On a robot's turret, a cable harness rises behind an upright iron web and must leave forwards through an opening in it. One bracket holds both the harness's clip and the conduit's gland.

Datum: the lower of two M6 threads in the web's front face; x toward the opening, y up, z forward.

1. Threads: at (0, 0) and (0, 32).
2. Opening: x 25 to 85, y −12 to 63.
3. Conduit gland: M32, axis along z at (56, 32). Its lock nut is 36 mm across flats and sits behind.
4. Harness: runs upward at x 56, about 19 mm behind the web's face. Its clip hangs on a 20 mm M6 post at (34, −1), and holds the harness 15 mm behind the post's end.
5. Pull on the gland: up to 100 N, shaking as the arm swings.
6. Oil mist; 400 a year.

Post and clip together reach 35 mm back, and the harness runs 19 mm behind the web. The post's seat therefore has to stand 16 mm in front of the web. That gives the shape: a flat foot on the two threads, a 45° ramp, and a shelf 16 mm up that reaches over the opening.

One 3 mm sheet with two bends does this. At the foot, 100 N on a 56 mm lever gives 5600 N mm. Beside the two screw holes 51 x 3 mm of section is left, which sees 73 N/mm², well inside S235.

The shelf leaves at least 21 mm on every side of the gland's axis, just enough for the lock nut's corners at 20.8 mm. The gland's hole is 32.5 mm and the three screw holes are 6.6 mm.

The blank is laser-cut. The screw holes are drilled after bending, so that bending scatter does not shift them. Powder coating keeps the oil and damp off.

The model, in CadQuery:

```python
"""Harness bracket.

The axes run as in the brief, but the origin lies on the web's face, at the gland's x and halfway up the bracket: the brief's datum is at (-56, -21, 0).
The heights in BRACKET_BOLTS, BRACKET_Y, CLIP_Y and GLAND_Y count from the turret's underside.
"""

import math
import cadquery as cq

BRACKET_BOLTS = [(-56, 123), (-56, 155)]
BRACKET_Y, BRACKET_W, BRACKET_T, BRACKET_R, BRACKET_H = 144, 64, 3, 3, 16
BRACKET = [(-66, 0), (-46, 0), (-30, BRACKET_H), (26, BRACKET_H)]
CLIP_Y = 122
CLIP_REACH = 22
GLAND_Y = 155
GLAND_THREAD = 32

# The sheet's upper face, with its bends on the mitre lines
start, low_bend, high_bend, end = BRACKET
slope = math.atan2(high_bend[1] - low_bend[1], high_bend[0] - low_bend[0])
mitre = BRACKET_T * math.tan(slope / 2)
upper_start = (start[0], start[1] + BRACKET_T)
upper_low_bend = (low_bend[0] - mitre, low_bend[1] + BRACKET_T)
upper_high_bend = (high_bend[0] - mitre, high_bend[1] + BRACKET_T)
upper_end = (end[0], end[1] + BRACKET_T)

bracket = (
    cq.Workplane("XZ")
    .polyline([*BRACKET, upper_end, upper_high_bend, upper_low_bend, upper_start])
    .close()
    .extrude(BRACKET_W / 2, both=True)
)

# Bends
for (x, z), radius in [
    (low_bend, BRACKET_R + BRACKET_T),
    (upper_low_bend, BRACKET_R),
    (high_bend, BRACKET_R),
    (upper_high_bend, BRACKET_R + BRACKET_T),
]:
    bracket = bracket.edges("|Y").edges(cq.selectors.NearestToPointSelector((x, 0, z))).fillet(radius)

# Holes for the bolts, the clip and the gland
bracket = (
    bracket.copyWorkplane(cq.Workplane("XY", origin=(0, 0, BRACKET_H + BRACKET_T)))
    .pushPoints([(x, y - BRACKET_Y) for x, y in BRACKET_BOLTS] + [(-CLIP_REACH, CLIP_Y - BRACKET_Y)])
    .hole(6.6)
    .pushPoints([(0, GLAND_Y - BRACKET_Y)])
    .hole(GLAND_THREAD + 0.5)
)

result = bracket
```
